The front suspension of a small tracked robot swings on a pair of flat arms, one each side of a shock absorber, and each robot has two such pairs; 120 arms are needed a year. Measured from the pivot axis, with x towards the road wheel, the arm holds the wheel axle at (200, 0), the shock's pin at (100, 0) and the axle of a small track roller at (105, -23). The pivot has a flanged bush, 17 mm outside and 8 mm long under its flange. Both axles run in flanged ball bearings, 28 mm outside and 6.5 mm deep behind the flange, and the pin's end is 11 mm across. Beside the shock there is 15 mm of width for the arm. At worst the robot's whole weight, 1.6 kN, stands on this wheel axle with the arm 27° below level, shared by the two arms. It works in mud and rain.

Four bores must agree with those of the twin arm, or the axles bind. I laser-cut the outline from 8 mm 6061 plate, then bore the bush, bearing and pin seats in one set-up. The 8 mm is the bush's length and takes the bearings' 6.5 mm.

The arm is a 40 mm wide bar with round ends, which leaves 6 mm round each bearing. A lobe of the same 20 mm radius carries the roller, blended in with 10 mm fillets. The tightest place is the 4 mm between the pin's hole and the roller's bearing.

Each arm takes 800 N, so 800 × cos 27° × 100 mm = 71 N m at the shock's pin. Through both holes there the stress is about 30 MPa, far below the alloy's yield. Bearing and bush seats are 0.02 mm under size for a press fit, with 0.3 mm chamfers on both faces. There is also a plain 8.5 mm hole at 77 mm. Bare 6061 stands the weather.

The part in build123d (millimetres):

```python
"""Nose arm."""

from build123d import *

GRIP = 0.02  # a bearing's or a bush's seat is so much under its size
CLEAR = {3: 3.4, 4: 4.5, 5: 5.5, 6: 6.6, 8: 8.5, 10: 11, 12: 13}
BEARING_OD = 28
ARM_T = 8
ARM_L = 200
ARM_BOSS = 20
ARM_SHOCK = 100
ARM_SPARE = 77
NOSE_ROLLER = (105, -23)  # along and across the arm, from its pivot
BUSH_OD = 17
PIN_END = 11
LEAD_IN = 0.3
BEARING_SEAT, BUSH_SEAT = BEARING_OD - GRIP, BUSH_OD - GRIP
CUT = Mode.SUBTRACT


def seats(plate):
    """The rims of the holes that take a bearing or a bush."""
    return [edge for edge in plate.edges().filter_by(GeomType.CIRCLE) if edge.is_closed and round(2 * edge.radius, 2) in (BEARING_SEAT, BUSH_SEAT)]


def arm_sketch(nose):
    with BuildSketch() as sketch:
        with Locations((ARM_L / 2, 0)):
            SlotCenterToCenter(ARM_L, 2 * ARM_BOSS)
        if nose:
            with Locations(NOSE_ROLLER):
                Circle(ARM_BOSS)
            fillet([v for v in sketch.vertices() if abs(v.Y + ARM_BOSS) < 0.01 and 1 < v.X < ARM_L - 1], 10)
        for place, d in (((0, 0), BUSH_SEAT), ((ARM_L, 0), BEARING_SEAT), ((ARM_SHOCK, 0), PIN_END), ((ARM_SPARE, 0), CLEAR[8])) + ((NOSE_ROLLER, BEARING_SEAT),) * nose:
            with Locations(place):
                Circle(d / 2, mode=CUT)
    return sketch.sketch


with BuildPart() as arm:
    extrude(arm_sketch(True), ARM_T)
    chamfer(seats(arm), LEAD_IN)

result = arm.part
```
